- Seals the lid of a cable box against a flat, machined pad on a robot's base. The joint must meet IP67.
- Datum: the middle of the lid, x across, y up.
- Lid: 62 wide, 68 high, corners of radius 6. Its hollow is 35 x 60, widened to 52 over the middle 36 of its height.
- The pad is at least 63 wide over the lid's height, apart from its upper corners of radius 6.
- Four M4 screws at (±26, ±28) draw the lid down. Each passes a metal ring 8 across and 1 thick, which sets the gap between lid and pad at 1 mm.
- A cable hole 20 across opens in the pad at (0, -20). Finished plugs are drawn through it, so it must stay clear.
- The lid comes off for service.
- 1,500 a year.

The rings fix the gap at 1 mm, so the gasket only has to fill it with a steady spring. I take closed-cell foam 1.5 thick, squeezed by a third. It follows small unevenness, and water can't soak through it.

The window is 35 x 60, like the lid's hollow without its widening. Its lower edge lies at y = -30, just where the cable hole ends. That leaves strips 4 wide above and below, and 14 at the sides, where the lid presses on at least 5.

The screw holes are 8 across, so that the rings lie in them and stay in place during fitting. Between each hole and the window at least 4.5 of foam remains, so water that creeps in along a screw is still outside the seal. The outline is 63 x 68 with corners of 6.

A flat shape with plain holes is cut from sheet in one stroke of a steel-rule die.

CAD program (FreeCAD, mm):

```python
"""Box gasket."""

import FreeCAD as App
import Part
from FreeCAD import Vector

GASKET_T = 1.5
LIMITER_D = {3: 6, 4: 8}  # thread: outside of its DIN 988 ring; one lies in the gasket at each M4 screw, and sets the squeeze
BOX_WIDTH = 62
BOX_HEIGHT = 68
BOX_CORNER = 6
BOX_ROOM = (35, 60)
BOX_SCREWS = [(x, y) for x in (-26, 26) for y in (-28, 28)]


def rounded_plate(width, height, corner):
    plate = Part.makeBox(width, height, GASKET_T, Vector(-width / 2, -height / 2, 0))
    upright = [e for e in plate.Edges if e.BoundBox.ZLength > GASKET_T / 2]
    return plate.makeFillet(corner, upright)


gasket = rounded_plate(BOX_WIDTH + 1, BOX_HEIGHT, BOX_CORNER)
gasket = gasket.cut(rounded_plate(*BOX_ROOM, BOX_CORNER + 1))
for x, y in BOX_SCREWS:
    gasket = gasket.cut(Part.makeCylinder(LIMITER_D[4] / 2, GASKET_T, Vector(x, y, 0)))

result = gasket
Part.show(result)
```
